The tyre of an AGV drive wheel is 200 mm across and 76 mm wide, is moulded onto this piece, and is thrown away or recoated with it, so the piece must come off the gearbox without opening it. It goes over the gearbox's output ring, which is 155.94 mm in diameter, reaches 37.5 mm either side of the wheel's middle, and has twelve M4 threads on a 148 mm circle in its motor-side end. A fixed plate stands 42 mm from the middle on that side and is taken away first; the wheel carries 7,850 N and 168 N m, and we make 500 a year.

This is a sleeve with an inward flange, turned from S355 tube. The bore is 156 mm, so it slides on with 0.06 mm of play and the output ring backs it along nearly its whole length. A wall of 4.5 mm is then enough, and the 165 mm outside leaves 17.5 mm for the tyre.

The flange is 3.5 mm thick and ends 41 mm from the middle, 1 mm short of the plate. Twelve countersunk M4 screws fit flush in it, and at 168 N m each has 168/0.074/12 = 189 N to hold. Two more M4 threads in the flange jack a stuck rim off against the ring's end.

Five grooves, 4 mm wide and 1 mm deep, key the tyre sideways. The steel is blackened, but blasted bare under the tyre, which gives the bonding primer its hold.

The model, in build123d:

```python
"""Rim."""

from math import cos, radians, sin
from build123d import *

EDGE = 0.5  # chamfer of turned edges
CLEAR = {2: 2.4, 3: 3.4, 4: 4.5, 5: 5.5, 6: 6.6, 8: 9}  # ISO 273 medium
COUNTERSINK = 9  # ISO 10642 M4
WHEEL_HALF = 38
RIM_D = 165
RIM_BORE = 156
RIM_FLANGE_X, RIM_FLANGE_BORE = -41, 136  # the tyre comes off on its rim, and the gearbox stays shut
RIM_SCREW_R = 74
RIM_SCREWS = range(0, 360, 30)
RIM_JACKS = (15, 195)
RIM_GROOVES = [(RIM_D - 2, x - 2, x + 2) for x in range(-28, 29, 14)]  # they key the tyre to the rim
WHEEL_BEARING = (110, 140, 16)
WHEEL_SEAL = (115, 140, 12)
WEB_HALF = 9.5
SHOULDER_X = WEB_HALF + WHEEL_BEARING[2]
OUTPUT_HALF = SHOULDER_X + WHEEL_SEAL[2]  # the seals are pressed home on the bearings' outer rings
RIM_OUTSIDE = [(RIM_D - 1, RIM_FLANGE_X), (RIM_D, -WHEEL_HALF, 0), WHEEL_HALF]
RIM_INSIDE = [(RIM_FLANGE_BORE, RIM_FLANGE_X), (RIM_BORE, -OUTPUT_HALF, 1), WHEEL_HALF]


def polar(r, angle):
    return r * cos(radians(angle)), r * sin(radians(angle))


def circle_of(r, angles, z=0):
    return [(*polar(r, a), z) for a in angles]


def from_below(r, angles, z):
    """Places on a circle, for holes that run upward."""
    return [Pos(p) * Rot(180, 0, 0) for p in circle_of(r, angles, z)]


def contour(steps, inside=False):
    """(radius, z) along a stepped cylinder: (diameter, start[, chamfer]) for each step, then the end. Outer corners are chamfered."""
    rows, way, points = steps[:-1], -1 if inside else 1, []
    for k, (d, start, *edge) in enumerate(rows):
        end, ends = rows[k + 1][1] if k + 1 < len(rows) else steps[-1], []
        for other, z, along in ((k - 1, start, 1), (k + 1, end, -1)):
            drop = way * (d - rows[other][0]) / 2 if 0 <= other < len(rows) else 10
            size = min(edge[0] if edge else EDGE, 0.6 * drop)
            ends += [(d / 2 - way * size, z), (d / 2, z + along * size)][::along] if size > 0 else [(d / 2, z)]
        points += ends
    return points


def section(outside, inside=None):
    """Half section of a turned piece, to be revolved about Z."""
    bore = contour(inside, True) if inside else [(0, outside[0][1]), (0, outside[-1])]
    with BuildSketch(Plane.XZ) as sketch:
        Polygon(*contour(outside), *bore[::-1], align=None)
    return sketch.sketch


def band(d_in, d_out, start, end):
    """Half section of a plain ring or groove."""
    with BuildSketch(Plane.XZ) as sketch:
        Polygon((d_in / 2, start), (d_out / 2, start), (d_out / 2, end), (d_in / 2, end), align=None)
    return sketch.sketch


with BuildPart() as rim:
    revolve(section(RIM_OUTSIDE, RIM_INSIDE), Axis.Z)
    for d, start, end in RIM_GROOVES:
        revolve(band(d, RIM_D, start, end), Axis.Z, mode=Mode.SUBTRACT)
    with Locations(*from_below(RIM_SCREW_R, RIM_SCREWS, RIM_FLANGE_X)):
        CounterSinkHole(CLEAR[4] / 2, COUNTERSINK / 2, counter_sink_angle=90)
    with Locations(*circle_of(RIM_SCREW_R, RIM_JACKS)):
        Hole(4 / 2)

result = rim.part
```
